A soft foam gear wheel oils the rack of a robot track, and it needs an axle that also brings it the oil. The axle hangs from the flat underside of a steel plate on the carriage. You may go up to 20 mm into that plate. Oil comes down a 5 mm hole there, on the axle's centre line.

The wheel has a 12 mm bore and is 40 mm wide; its top is 17.5 mm below the plate. It turns freely at up to about 350 rpm with next to no load. Oil must get into the foam itself, not run down the outside. The wheel wears and is changed from below, with the axle left in place. A guard closes the space 84 mm below the plate. One per track, 100 a year.

Everything lies on one centre line, so this is a turned part, in free-cutting steel because the load is slight. It starts as 19 mm hexagon bar. The top 17.2 mm stays hexagonal, which gives a spanner its grip and the wheel its upper shoulder with 0.3 mm of play.

Above that an M12 stud, 16 mm long, screws into the plate. A relief 3 mm wide at its root lets the hexagon seat flat. Below, the journal is 11.94 mm, 0.06 mm under the wheel's bore. A 9 mm groove takes a snap-on clip under an M12 washer, so the wheel drops off without turning the axle out.

A 6 mm duct runs down from the stud's tip and ends blind inside the wheel. A 3 mm cross hole 12 mm below the shoulder lets the oil out high in the foam, and it sinks through the rest.

CAD program (build123d, mm):

```python
"""Oiler axle. Screws from below into the carriage's plate (the ledge), whose underside is z = 0; oil runs down its duct and out into the foam wheel."""

from build123d import *

BEAM_H = 200
BEAM_Z = 90
BEAM_TOP = BEAM_Z + BEAM_H
PAD_T = 18
SEAT_Z = BEAM_TOP + PAD_T
BLOCK_H = 60
PINION_FACE = 40
PINION_Z = SEAT_Z - 3  # the foam wheel's underside, above the floor
OILER_BORE = 12
AXLE_HEX, AXLE_STUD_L, AXLE_TAIL, AXLE_PLAY, AXLE_DUCT_D, AXLE_PORT_D = 19, 16, 8, 0.06, 6, 3
AXLE_RELIEF_D, AXLE_RELIEF_W, CLIP_GROOVE_D, CLIP_T = 9.4, 3, 9, 1.1
LEDGE_Z = SEAT_Z + BLOCK_H
LEDGE_STEP = 5.5
LEDGE_UNDER = LEDGE_Z - LEDGE_STEP
WASHER = {12: (13, 24, 2.5), 20: (21, 37, 3)}  # ISO 7089


def outline(points):
    with BuildSketch() as section:
        with BuildLine():
            Polyline(*points, close=True)
        make_face()
    return section.sketch


def rod_x(x0, x1, r, y=0, z=0, mode=Mode.ADD):
    with Locations(((x0 + x1) / 2, y, z)):
        Cylinder(r, abs(x1 - x0), rotation=(0, 90, 0), mode=mode)


def rod_z(z0, z1, r, x=0, y=0, mode=Mode.ADD):
    with Locations((x, y, (z0 + z1) / 2)):
        Cylinder(r, abs(z1 - z0), mode=mode)


def turned(profile):
    """Revolves a profile of (radius, z) about z."""
    revolve(Plane.XZ * outline(profile), axis=Axis.Z)


AXLE_SHOULDER = PINION_Z + PINION_FACE + 0.3 - LEDGE_UNDER
AXLE_WASHER = PINION_Z - WASHER[12][2] - LEDGE_UNDER
AXLE_GROOVE = AXLE_WASHER - CLIP_T - 0.05
AXLE_END = PINION_Z - AXLE_TAIL - LEDGE_UNDER
AXLE_PORT = AXLE_SHOULDER - 12

journal, neck, groove = (OILER_BORE - AXLE_PLAY) / 2, AXLE_RELIEF_D / 2, CLIP_GROOVE_D / 2
with BuildPart() as axle:
    turned([(0, AXLE_END), (journal - 0.5, AXLE_END), (journal, AXLE_END + 0.5), (journal, AXLE_GROOVE),
            (groove, AXLE_GROOVE), (groove, AXLE_WASHER), (journal, AXLE_WASHER), (journal, 0), (neck, 0),
            (neck, AXLE_RELIEF_W), (6, AXLE_RELIEF_W), (6, AXLE_STUD_L - 1), (5, AXLE_STUD_L), (0, AXLE_STUD_L)])
    with BuildSketch():
        RegularPolygon(AXLE_HEX / 2, 6, major_radius=False)
    extrude(amount=AXLE_SHOULDER)
    rod_z(AXLE_PORT - AXLE_PORT_D, AXLE_STUD_L, AXLE_DUCT_D / 2, mode=Mode.SUBTRACT)
    rod_x(0, OILER_BORE, AXLE_PORT_D / 2, z=AXLE_PORT, mode=Mode.SUBTRACT)

result = axle.part
```
